A tracker's controller hangs on the tripod's column, and the operator lifts it off by hand before folding the legs. I need the piece it hangs on. Origin: centre of the controller's back, x across, y up, z out toward the operator.

The controller is 114 wide, 206 high and 42 deep, and weighs about 1.7 kg. The edges round its back are rounded to 4 mm. Two studs stand on its back at x ±25, y 75, with 6 mm necks, 3.5 long, and 11 mm heads. It may rise 27 mm to come free. A moulding scar stands slightly proud at x 0, y 14. Sockets and a button fill one side up to y 31, and rubber bumpers begin at y 100.

Behind is a cast pad, 36 mm wide, with M3 threads at x ±13, y 15 and 31.

It should not swing when the tripod is knocked. Outdoor damp, 500 a year, and no press tools.

Hanging by two studs needs only open slots, so this is a flat plate with two bent claws: 3 mm 5052-H32, laser cut, bent and painted. 5052 takes a 3 mm inside radius without cracking, and neither step needs a press tool.

The plate is 80 mm wide and runs from y 5 to 95. Two slots, 6.4 mm wide, open at the top, and their mouths flare to 10.4 mm so the studs find them. Raised 27 mm, the studs' heads clear the top edge by 1.5 mm. At 3 mm the plate leaves 0.5 mm of play on the 3.5 mm necks.

The claws stop the swinging. They reach 38 mm forward along the case's sides with 0.5 mm of play each, and lie between y 63 and 95, above the button and below the bumper.

A slot 8 mm wide runs up from the bottom edge to y 45, so the moulding scar has room through the whole lift. The four M3 screws are countersunk, because the case lies flat on the plate.

The model, in OpenSCAD:

```openscad
// Controller holder.

$fn = 96;
eps = 0.01;

SCREW = 3;
CLEAR = 3.4;
BRACKET_Z = 666;
HOLDER_T = 3;
HOLDER_W = 80;
HOLDER_DROP = 8;
CLAW_L = 38;
CLAW_H = 32;
CLAW_PLAY = 0.5;
HANGER_DROP = 28;
HANGER_X = 25;
HANGER_NECK = 6;
UNHOOK = 27;
CONTROLLER = [114, 206, 42];
CONTROLLER_AT = [-60, 38, 745, 9];  // turn about the column, radius and height of the upper back edge, lean
SPRUE_Y = 14;  // the sprue's scar on the case's back runs in a slot of the holder
SPRUE_SLOT = 8;

x = CONTROLLER[0] / 2 + CLAW_PLAY;
root = HOLDER_W / 2;
top = CONTROLLER[1] / 2 - HOLDER_DROP;
hanger_y = CONTROLLER[1] / 2 - HANGER_DROP;

// Where the holder is screwed to the bracket, in the frame of its case.
screw_y = round(CONTROLLER[1] / 2 - (CONTROLLER_AT[2] - BRACKET_Z) / cos(CONTROLLER_AT[3]));
holder_screws = [for (u = [-13, 13], v = [-8, 8]) [u, screw_y + v]];
low = screw_y - 8 - 10;

function arc(centre, r, from, to, steps = 24) =
    [for (i = [0 : steps])
        let (a = from + (to - from) * i / steps)
        centre + r * [cos(a), sin(a)]];

module slot(from, to, width) {
    hull()
        for (y = [from, to])
            translate([0, y]) circle(d = width);
}

module countersink(d, depth) {
    translate([0, 0, -depth - eps])
        cylinder(d = CLEAR, h = depth + 2 * eps);
    translate([0, 0, -0.62 * d])
        cylinder(r1 = d / 2, r2 = 1.12 * d + eps, h = 0.62 * d + eps);
}

module plate_outline() {
    r = 6;
    hull() {
        for (side = [-1, 1])
            translate([side * (HOLDER_W / 2 - r), low + r]) circle(r);
        translate([-HOLDER_W / 2, top - 1]) square([HOLDER_W, 1]);
    }
}

// An open slot for a stud, with a flared mouth.
module hanger_slot() {
    width = HANGER_NECK + 0.4;
    mouth = width / 2 + 2;
    slot(hanger_y + (width - HANGER_NECK) / 2, top, width);
    translate([0, top])
        polygon([
            [width / 2, -4], [mouth, 0], [mouth, eps],
            [-mouth, eps], [-mouth, 0], [-width / 2, -4]
        ]);
}

// The case hangs by its two studs in the open slots, whose mouths are flared.
module hook_plate() {
    difference() {
        translate([0, 0, -HOLDER_T])
            linear_extrude(HOLDER_T)
                difference() {
                    plate_outline();
                    for (side = [-1, 1])
                        translate([side * HANGER_X, 0]) hanger_slot();
                    slot(low, SPRUE_Y + UNHOOK, SPRUE_SLOT);
                }
        for (p = holder_screws)
            translate(p) countersink(SCREW, HOLDER_T);
    }
}

module claw_outline() {
    bend = [x - HOLDER_T, HOLDER_T];
    polygon(concat(
        [[root - eps, 0]],
        arc(bend, HOLDER_T, -90, 0),
        [[x, CLAW_L + eps], [x + HOLDER_T, CLAW_L + eps]],
        arc(bend, 2 * HOLDER_T, 0, -90),
        [[root - eps, -HOLDER_T]]
    ));
}

// The claw seen from the side, its tip's corners rounded.
module claw_side() {
    hull() {
        for (y = [top - CLAW_H + HOLDER_T, top - HOLDER_T])
            translate([y, CLAW_L - HOLDER_T]) circle(HOLDER_T);
        translate([top - CLAW_H, -HOLDER_T - 1]) square([CLAW_H, 1]);
    }
}

module claw() {
    intersection() {
        translate([0, top + eps, 0])
            rotate([90, 0, 0])
                linear_extrude(CLAW_H + 2 * eps) claw_outline();
        translate([root - 1, 0, 0])
            rotate([90, 0, 90])
                linear_extrude(x + HOLDER_T - root + 2) claw_side();
    }
}

union() {
    claw();
    mirror([1, 0, 0]) claw();
    hook_plate();
}
```
